On our track carriage, a foot reaches out from each rail block under the cover's skirt, and the carriage plate lies above the cover. Your piece joins the two. Datum: the foot's middle screw hole, at the foot's top face, 92 mm outboard of the rail's middle. That face reaches from 32 inboard of the datum to 10 outboard.

The carriage plate's seat is 106 above the datum. Both neighbours have M8 screws at 0 and 50 to each side along the track: from below through the foot, 16 into your piece, and from above through the plate, 15 in. The foot has two 8 mm pin holes, 30 to each side. Over one of the two rails the plate also brings an 8 mm pin at 20 to one side, standing out 6. The cover's skirt passes 22 inboard of the datum.

Each block carries up to 4.5 kN. All four must be equally high, or the plate rocks. We make 800 a year.

Bright flat bar in S235, 20 thick and sawn 145 long, already has good sides, so only the upper and lower ends are machined, apart from three cross holes. They are faced to 106 mm, which makes the four plates equally high.

Each end gets three M8 threads, 19 deep. The lower end keeps two 8 mm pins in tight holes 10 deep; the upper end has one reamed hole for the carriage plate's pin, on all four, so that they stay one part.

At worst the 4.5 kN on the block, 92 mm to the side, bends the plate with 414 N m. The weakest section is at mid-height, where three 9 mm cross holes leave 118 mm: 414,000 / (118 × 20² / 6) = 53 MPa. The 20 mm thickness leaves 6 mm of steel either side of an M8 thread, and 12 mm of air to the cover's skirt. The plate is tumbled and powder coated with both ends masked, as powder there would spoil the equal height and clog the threads and pin holes.

The part in build123d (millimetres):

```python
"""Side plate."""

import math
from collections import namedtuple
from functools import cache
from build123d import *

UP = (0, 0, 1)
DOWN = (0, 0, -1)
RIGHT = (1, 0, 0)
FRONT = (0, 1, 0)
PRESS = 0.02  # a dowel's hole in the piece that keeps it, P7
LEAD = 0.5
MARK_W = 6
MARK_DEPTH = 4
Thread = namedtuple("Thread", "pitch clear head counterbore key")
METRIC = {
    3: Thread(0.5, 3.4, 5.5, 6.5, 2.5), 4: Thread(0.7, 4.5, 7, 8, 3), 5: Thread(0.8, 5.5, 8.5, 10, 4),
    6: Thread(1, 6.6, 10, 11, 5), 8: Thread(1.25, 9, 13, 15, 6), 10: Thread(1.5, 11, 16, 18, 8),
    12: Thread(1.75, 13.5, 18, 20, 10), 16: Thread(2, 17.5, 24, 26, 14), 18: Thread(1, 19, 24, 26, 14),
}
Dowel = namedtuple("Dowel", "d length depth land", defaults=(0,))
PLATE_TOP = 330
BEAM_H = 120
BEAM_Z = 55
BEAM_TOP = BEAM_Z + BEAM_H
BED_T = 12
GROUT_T = 3  # epoxy between the welded frame and what is aligned on it
RAIL_Z = BEAM_TOP + GROUT_T + BED_T
BLOCK_H = 45
BLOCK_TOP = RAIL_Z + BLOCK_H
CARRIAGE_T = 25
PLATE_UNDER = PLATE_TOP - CARRIAGE_T
PLATE_SKIM = 1
SADDLE_L = 145
SADDLE_DROP = 58
SADDLE_FOOT = 23
SIDE_T, SIDE_SCREW_X, SIDE_HOLE_D = 20, 50, 9
SADDLE_DOWEL_X, PLATE_DOWEL_X, SADDLE_DOWEL, PLATE_DOWEL = 30, 20, Dowel(8, 20, 10), Dowel(8, 16, 10)
SIDE_Z = BLOCK_TOP - SADDLE_DROP + SADDLE_FOOT
Holes = namedtuple("Holes", "kind size spots way depth sink", defaults=(0,))
Round = namedtuple("Round", "at way d depth cored fit lead", defaults=(0, False, LEAD))
Groove = namedtuple("Groove", "at way d width bore")
Pocket = namedtuple("Pocket", "at way width length depth radius", defaults=(10,))
Mark = namedtuple("Mark", "at way along length depth", defaults=(MARK_DEPTH,))
ABOVE = (Align.CENTER, Align.CENTER, Align.MIN)
ORIGIN = (0, 0, 0)


def facing(at, way):
    return Plane(at, x_dir=FRONT if way[0] else RIGHT, z_dir=way)


def seat(at, way=UP, turn=0):
    return facing(at, way).location * Rot(0, 0, turn)


def tap_drill(size):
    return round(size - METRIC[size].pitch + 0.01, 1)


def drilled_depth(holes):
    """How deep the drill's full diameter goes."""
    return holes.depth + {"tap": 2.5 * METRIC.get(holes.size, METRIC[4]).pitch, "ream": 2}.get(holes.kind, 0)


def hole_profile(holes):
    r, depth = holes.size / 2, holes.depth
    if holes.kind in ("tap", "ream"):
        core, floor = tap_drill(holes.size) / 2 if holes.kind == "tap" else r, drilled_depth(holes)
        return [(0, 0), (r, 0), *[(r, -depth), (core, -depth)] * (core < r), (core, -floor), (0, -floor - core * math.tan(math.radians(20)))]
    if holes.kind in ("clear", "sunk"):
        r = METRIC[holes.size].clear / 2
    mouth = [(r, 0)]
    if holes.kind == "sunk":
        mouth = [(1.125 * holes.size, 0), (r, r - 1.125 * holes.size)]
    elif holes.sink:
        head = METRIC[holes.size].counterbore / 2
        mouth = [(head, 0), (head, -holes.sink), (r, -holes.sink)]
    return [(0, 0), *mouth, (r, -depth), (0, -depth)]


def round_profile(cut):
    r, lead = cut.d / 2, cut.lead * cut.fit
    return [(0, 0), (r + lead, 0), *[(r, -lead)] * cut.fit, (r, -cut.depth), (0, -cut.depth)]


def outline(points, radius=0):
    """A polygon; radius rounds all its corners, or is a list with one for each."""
    with BuildSketch() as sketch:
        with BuildLine():
            Polyline(*points, close=True)
        make_face()
        radii = radius if isinstance(radius, list) else [radius] * len(points)
        for size in sorted(set(radii) - {0}):
            fillet([sketch.vertices().sort_by_distance((*point, 0))[0] for point, r in zip(points, radii) if r == size], size)
    return sketch.sketch


def oblong(width, length, radius=0, at=(0, 0)):
    return outline([(at[0] + u * width / 2, at[1] + v * length / 2) for u, v in ((1, 1), (-1, 1), (-1, -1), (1, -1))], radius)


def key_slot(width, length, turn=90):
    with BuildSketch() as slot:
        SlotOverall(length, width, rotation=turn)
    return slot.sketch


def revolved(profile, radius=0):
    with BuildPart() as solid:
        revolve(Plane.XZ * outline(profile, radius), Axis.Z)
    return solid.part


def rod(d, length, at=ORIGIN, way=UP, mode=Mode.ADD):
    with Locations(seat(at, way)):
        Cylinder(d / 2, length, align=ABOVE, mode=mode)


def spun(profile, at=ORIGIN, way=UP, radius=0, mode=Mode.ADD):
    add(seat(at, way) * revolved(profile, radius), mode=mode)


def prism(sketch, length, at=ORIGIN, way=UP, mode=Mode.ADD):
    extrude(facing(at, way) * sketch, length, dir=way, mode=mode)


def machine(cuts):
    for cut in cuts:
        if isinstance(cut, Holes):
            drill = revolved(hole_profile(cut))
            with Locations(*[seat(spot, cut.way) for spot in cut.spots]):
                add(drill, mode=Mode.SUBTRACT)
        elif isinstance(cut, Round):
            spun(round_profile(cut), cut.at, cut.way, mode=Mode.SUBTRACT)
        elif isinstance(cut, Groove):
            rod(cut.d, cut.width, cut.at, tuple(-v for v in cut.way), Mode.SUBTRACT)
        elif isinstance(cut, Pocket):
            prism(oblong(cut.width, cut.length, cut.radius), -cut.depth, cut.at, cut.way, Mode.SUBTRACT)
        elif isinstance(cut, Mark):
            extrude(Plane(cut.at, x_dir=cut.along, z_dir=cut.way) * key_slot(MARK_W, cut.length, 0), -cut.depth, dir=cut.way, mode=Mode.SUBTRACT)
        else:
            extrude(facing(cut.at, cut.way) * oblong(cut.width, cut.length, cut.radius), 7, both=True, mode=Mode.SUBTRACT)


SIDE_SCREW_XS = (-SIDE_SCREW_X, 0, SIDE_SCREW_X)
SIDE_DOWEL_XS = (-SADDLE_DOWEL_X, SADDLE_DOWEL_X)
SIDE_H = PLATE_UNDER + PLATE_SKIM - SIDE_Z
SIDE_PLATE_CUTS = [
    *[Holes("tap", 8, [(x, 0, z) for x in SIDE_SCREW_XS], way, 19) for z, way in ((0, DOWN), (SIDE_H, UP))],
    Holes("ream", SADDLE_DOWEL.d - PRESS, [(x, 0, 0) for x in SIDE_DOWEL_XS], DOWN, SADDLE_DOWEL.depth),
    Holes("ream", PLATE_DOWEL.d, [(PLATE_DOWEL_X, 0, SIDE_H)], UP, PLATE_DOWEL.length - PLATE_DOWEL.depth + 1),
    Holes("plain", SIDE_HOLE_D, [(x, SIDE_T / 2, SIDE_H / 2) for x in SIDE_SCREW_XS], FRONT, SIDE_T),
]


@cache
def make_side_plate():
    with BuildPart() as plate:
        Box(SADDLE_L, SIDE_T, SIDE_H, align=ABOVE)
        machine(SIDE_PLATE_CUTS)
    return plate.part


result = make_side_plate()
```
